When a child holds a walking toy robot's leg, its drive must slip instead of breaking. This hub is the driven side of that clutch. Measure s from a shoulder on the 4 mm crankshaft, toward its right end.

From s = 0 on, the shaft is a hexagon, 3.4 mm across flats, and the hub turns with it. The output gear runs free on the shaft, and its face lies at s = 0. It has six pockets at 5.3 mm radius, each 2.45 mm wide around the circle, 3 mm long along the radius and 0.9 mm deep, with flanks 30° from the axis. A spring presses gear and hub together with 5.8 N, rising to 8.9 N when they part by 0.8 mm. Slip is wanted near 0.15 N m; normal drive is 0.088 N m.

The gearbox has a 6.5 mm bearing bore, chamfered 0.3 mm at its inner end, from s 9.6 to 12.6, where the shaft itself has no support. It takes up to 107 N. A crank begins at s 12.9. Neighbouring gears leave 17 mm in diameter. Make 100,000 a year.

The hub has three jobs: dogs for the clutch, a grip on the shaft, and the journal of the right-hand bearing. Acetal does all three, moulded as one piece.

Six dogs, 0.8 mm high, stand on a disc 15 mm across and 2.2 mm thick. Their flanks slope at 30° like the pockets. At the point of riding over, with friction of 0.2, the torque is 8.9 N × 5.3 mm × 2.95 = 0.14 N m. That is close to the target and above normal drive. It depends on friction, so it must be tested.

The hexagonal bore is 0.03 mm under size over the last 5 mm and opens toward the mouth, so it starts easily and then grips. The hub is pressed on until it meets the shoulder.

The journal is 6.4 mm across. The chamfers of bore and journal leave 2.6 mm of contact, so at 107 N it carries 107/(6.4 × 2.6) = 6.4 MPa. A collar 0.2 mm before the bearing takes side thrust, and the hub ends 0.1 mm short of the crank.

The model, in CadQuery:

```python
"""Clutch hub. Z = 0 lies on the shoulder of the crankshaft, and s = -Z.

BOX_X, HEX_START and BEARING_X are distances from the middle of the gearbox; OUTPUT_X is the place of the shoulder from there.
"""

import math
import cadquery as cq

PIN_DRAFT = 0.6
PLAY = 0.2
PRESS = 0.03  # interference of the moulded bore on the steel hexagon, across flats
LEAD_IN = 0.3
BOX_X = 14.0
CLUTCH_D = 15.0
CLUTCH_T = 2.2
OUTPUT_X = -1.4
CRANKSHAFT_HEX = 3.4
HEX_START = BOX_X + 0.2  # the far end of the hub; the hexagon at the shaft's other end starts as far out
BEARING_X, CLUTCH_JOURNAL_D = 11.0, 6.4  # the inner ends of its greased bearings; on the right the clutch hub is the journal
DOGS, DOG_R, DOG_H, DOG_FLANK = 6, 5.3, 0.8, 30.0


def tan(degrees):
    return math.tan(math.radians(degrees))


def clutch_dogs():
    return (
        cq.Workplane("XY")
        .polarArray(DOG_R, 0, 360, DOGS)
        .rect(2.8, 2.4)
        .extrude(DOG_H, taper=DOG_FLANK)
    )


def hex_seat(end):
    """Grips a hexagon of the crankshaft at its far end, and opens toward the mouth."""
    start = end + 5
    flats = CRANKSHAFT_HEX - PRESS
    mouth_flats = flats - 2 * start * tan(0.5)
    grip = cq.Workplane("XY", origin=(0, 0, end)).polygon(6, 2 * flats / math.sqrt(3)).extrude(start - end)
    mouth = cq.Workplane("XY").polygon(6, 2 * mouth_flats / math.sqrt(3)).extrude(start, taper=0.5)
    return grip, mouth


thrust, end = PLAY - BEARING_X - OUTPUT_X, -HEX_START - OUTPUT_X
collar_r = (CLUTCH_JOURNAL_D + 1.8) / 2
grip, mouth = hex_seat(end)

result = (
    cq.Workplane("XZ")
    .polyline([
        (0, 0),
        (CLUTCH_D / 2, 0),
        (CLUTCH_D / 2, -CLUTCH_T),
        (collar_r, -CLUTCH_T),
        (collar_r - (-CLUTCH_T - thrust) * tan(PIN_DRAFT), thrust),
        (CLUTCH_JOURNAL_D / 2, thrust),
        (CLUTCH_JOURNAL_D / 2, end),
        (0, end),
    ])
    .close()
    .revolve(360, (0, 0, 0), (0, 1, 0))
    .faces("<Z")
    .edges()
    .chamfer(LEAD_IN)
    .union(clutch_dogs())
    .cut(grip)
    .cut(mouth)
)
```
